An aircraft's hull has a round cooling vent, 25 mm across, in its flat nose and another in its tail. Design one cover that guards either. From the vent's centre on the outer face, x runs sideways and y up: M2.5 tapped holes lie at (±15.6, 10.4), the flat face reaches 21.5 mm up and down, and other fittings begin at x = ±25. A mesh disc 27 mm across and 0.3 mm thick lies over the vent, and at the nose two screw heads, 5.5 mm across and 2.4 mm high, stand at (±12, -12). A small fan moves 7 m³/h through it. Outdoors, -20 to 50 °C, with rain and knocks in handling; 8,000 a year.

The grille must protect the mesh without choking the fan, and clear the screw heads under it. I mould it in PC-ABS as a hollow cap, 46 x 37 mm and 9 mm deep. Its room is 5.4 mm high, so the 2.4 mm heads fit and air can spread to every slot.

Five upright slots, 5.8 mm wide at 7.8 mm pitch, leave 2 mm bars. Together they open about 800 mm², against 491 mm² in the vent, so the vent stays the narrower place. The mesh keeps out the small objects.

The pitch puts the outer slots right over the tapped holes. Each screw sits deep in its slot on a 2.3 mm floor, so there are no ears outside, and a driver reaches it from the front. One side of each screw well is open and leans, so the two mould halves shut along it and no slide is needed.

CAD program (CadQuery, mm):

```python
"""Grille."""

import math
import cadquery as cq

M25_CLEAR = 2.9
SHUT_LEAN = 3


def tan(degrees):
    return math.tan(math.radians(degrees))


GRILLE_W, GRILLE_LOW, GRILLE_TOP, GRILLE_OUT, GRILLE_SLOTS, GRILLE_PITCH = 46, -21, 16, 9, 5, 7.8
GRILLE_SCREWS, GRILLE_TAB = [(2 * GRILLE_PITCH, 10.4), (-2 * GRILLE_PITCH, 10.4)], 2.3  # deep in the outer slots


def outline(oblong, z, inset=0):
    """A rounded oblong (x0, x1, y0, y1, radius) at z, its sides moved in, all alike or each (low, right, top, left) by its own amount."""
    x0, x1, y0, y1, r = oblong
    low, right, top, left = inset if isinstance(inset, list) else [inset] * 4
    x0, x1, y0, y1 = x0 + left, x1 - right, y0 + low, y1 - top
    a, b = r - (left + low) / 2, r - (low + right) / 2
    c, d = r - (right + top) / 2, r - (top + left) / 2
    m = 1 - math.sqrt(0.5)
    return (
        cq.Workplane("XY", origin=(0, 0, z))
        .moveTo(x0, y0 + a)
        .threePointArc((x0 + m * a, y0 + m * a), (x0 + a, y0))
        .lineTo(x1 - b, y0)
        .threePointArc((x1 - m * b, y0 + m * b), (x1, y0 + b))
        .lineTo(x1, y1 - c)
        .threePointArc((x1 - m * c, y1 - m * c), (x1 - c, y1))
        .lineTo(x0 + d, y1)
        .threePointArc((x0 + m * d, y1 - m * d), (x0, y1 - d))
        .close()
        .val()
    )


def stack(oblong, levels):
    """An outline lofted through (height, inset) levels."""
    return cq.Solid.makeLoft([outline(oblong, z, inset) for z, inset in levels], True)


GRILLE_FACE = (-GRILLE_W / 2, GRILLE_W / 2, GRILLE_LOW, GRILLE_TOP, 3)


def grille_slot(x):
    start, end = GRILLE_OUT + 0.1, GRILLE_TAB
    slot = (x - 2.9, x + 2.9, GRILLE_LOW + 2.6, GRILLE_TOP - 2.6, 2)
    return stack(slot, [(end, (start - end) * tan(1)), (start, 0)])


def grille_well(x, y):
    """The well of a screw; the mould shuts along its open, leaning side."""
    deep = GRILLE_OUT - 3.5
    well = (x - 4.1, x + 4.1, y - 3.2, GRILLE_TOP - 1, 1)
    return stack(well, [(0, [deep * tan(lean) for lean in (SHUT_LEAN + 1, 1, 1, 1)]), (deep, 0)])


def screw_hole(x, y):
    """A round core pin, narrowing by the draft."""
    start, end = GRILLE_TAB + 0.1, -0.1
    tip = M25_CLEAR / 2 - (start - end) * tan(2)
    return cq.Solid.makeCone(tip, M25_CLEAR / 2, start - end, cq.Vector(x, y, end), cq.Vector(0, 0, 1))


grille = cq.Workplane(obj=stack(GRILLE_FACE, [(0, 0), (GRILLE_OUT - 3, 0.3), (GRILLE_OUT, [2.5, 1.2, 3, 1.2])]))
grille = grille.cut(stack(GRILLE_FACE, [(-1, 1.7), (GRILLE_OUT - 3.6, 2)]))
for at in GRILLE_SCREWS:
    grille = grille.union(cq.Workplane(obj=grille_well(*at)))
for k in range(GRILLE_SLOTS):
    grille = grille.cut(grille_slot((k - (GRILLE_SLOTS - 1) / 2) * GRILLE_PITCH))
for at in GRILLE_SCREWS:
    grille = grille.cut(screw_hole(*at))

result = grille
```
